Mains cords on a server must not come out by accident. A ring clamp grips the cord behind its plug, and slides along the part wanted here, which ties it to the module's front panel.

- Panel: 1 mm sheet with a slot of 4.5 x 3.2 mm; only the front is reachable when this part is fitted
- Clamp: passes over the part by a channel of 6.2 x 1.7 mm, the long sides parallel to the slot's
- The clamp's sprung tooth is 4 mm wide and 2 mm long, square on the side away from the panel and sloped toward it
- The tooth must hold anywhere from 20 to 45 mm ahead of the panel, in steps of 2 mm or so, and slide freely toward the panel
- Tug on the cord: 50 N away from the panel
- The part must flex by hand and not feed a flame
- Yearly need: 40,000

Flexing, snapping in and holding teeth all point to nylon, so the strap is one moulding in flame-retardant PA6.

It is 6 x 1.4 mm, which runs loosely in the clamp's channel. Nineteen notches at 2 mm pitch cover about 14 to 50 mm from the panel. Each has a square face that stops the tooth moving outward and a slope that lets it pass inward. They are 0.6 mm deep and leave 0.8 mm, so a 50 N tug gives 50 / (0.8 x 6) = 10 MPa.

The panel end is a fork with two barbs, 4.1 mm across in the 3.2 mm slot. Each leg bends in by 0.45 mm to pass, and the 1.4 mm slit between them has room for both. Behind the panel the barbs' square backs hold; in front, the 6 mm wide strap is the shoulder. The 2.6 mm between them lets the strap hang loosely and follow the cord. Beyond 52 mm the strap curves on a 45 mm radius to a rounded tip.

CAD program (CadQuery, mm):

```python
"""Cord strap. Along x from the middle of the panel; the notches take the clamp's pawl."""

import math

import cadquery as cq

STRAP_W, STRAP_T, STRAP_STRAIGHT, STRAP_R, STRAP_ARC = 6, 1.4, 52, 45, 45
NOTCH_PITCH, NOTCH_DEPTH = 2, 0.6
FORK_X, FORK_Y, BARB_X, BARB_Y = (-3.8, 5.5), (0.7, 1.5), -1.3, 2.05
CLAMP_X = 37
CLAMP_W = 11
PAWL_L = 11
PAWL_X = CLAMP_X - CLAMP_W / 2 - PAWL_L + 2


def bow(radius, angle):
    """A point on the strap's bow, at an angle from the end of the straight."""
    a = math.radians(angle)
    return STRAP_STRAIGHT + radius * math.sin(a), STRAP_R - radius * math.cos(a)


notch = [(0, 1), (0, -NOTCH_DEPTH), (-1.4, 0), (-1.4, 1)]
(tip, root), (slit, shank) = FORK_X, FORK_Y
outer, inner = STRAP_R + STRAP_T / 2, STRAP_R - STRAP_T / 2

strap = (
    cq.Workplane("XY")
    .moveTo(root, -STRAP_T / 2)
    .lineTo(STRAP_STRAIGHT, -STRAP_T / 2)
    .threePointArc(bow(outer, STRAP_ARC / 2), bow(outer, STRAP_ARC))
    .lineTo(*bow(inner, STRAP_ARC))
    .threePointArc(bow(inner, STRAP_ARC / 2), (STRAP_STRAIGHT, STRAP_T / 2))
    .lineTo(root, STRAP_T / 2)
    .close()
    .extrude(STRAP_W / 2, both=True)
)

shoulder = (  # its end is the shoulder on the panel
    cq.Workplane("XY")
    .moveTo((root + 1.5 - BARB_X) / 2, 0)
    .rect(root + 1.5 + BARB_X, 2 * shank)
    .extrude(STRAP_W / 2, both=True)
)
slot = cq.Workplane("XY").moveTo(root / 2, 0).rect(root, 2 * slit).extrude(STRAP_W, both=True)

notches = cq.Workplane("XY")
for k in range(-4, 15):
    x = PAWL_X + 0.1 + k * NOTCH_PITCH
    notches = notches.polyline([(x + dx, STRAP_T / 2 + dy) for dx, dy in notch]).close()
notches = notches.extrude(STRAP_W, both=True)

strap = strap.union(shoulder).cut(slot).cut(notches)
strap = strap.faces(">X").edges("not |Z").fillet(STRAP_W / 2 - 0.3)

# the fork's legs run on through the panel and end in barbs
fork = (
    cq.Workplane("XY")
    .polyline([
        (root, slit), (root, shank), (BARB_X, shank), (BARB_X, BARB_Y),
        (BARB_X - 0.9, BARB_Y), (tip, shank), (tip, slit + 0.2), (BARB_X, slit),
    ])
    .close()
    .extrude(2, both=True)
    .mirror("XZ", union=True)
)

result = strap.union(fork)
```
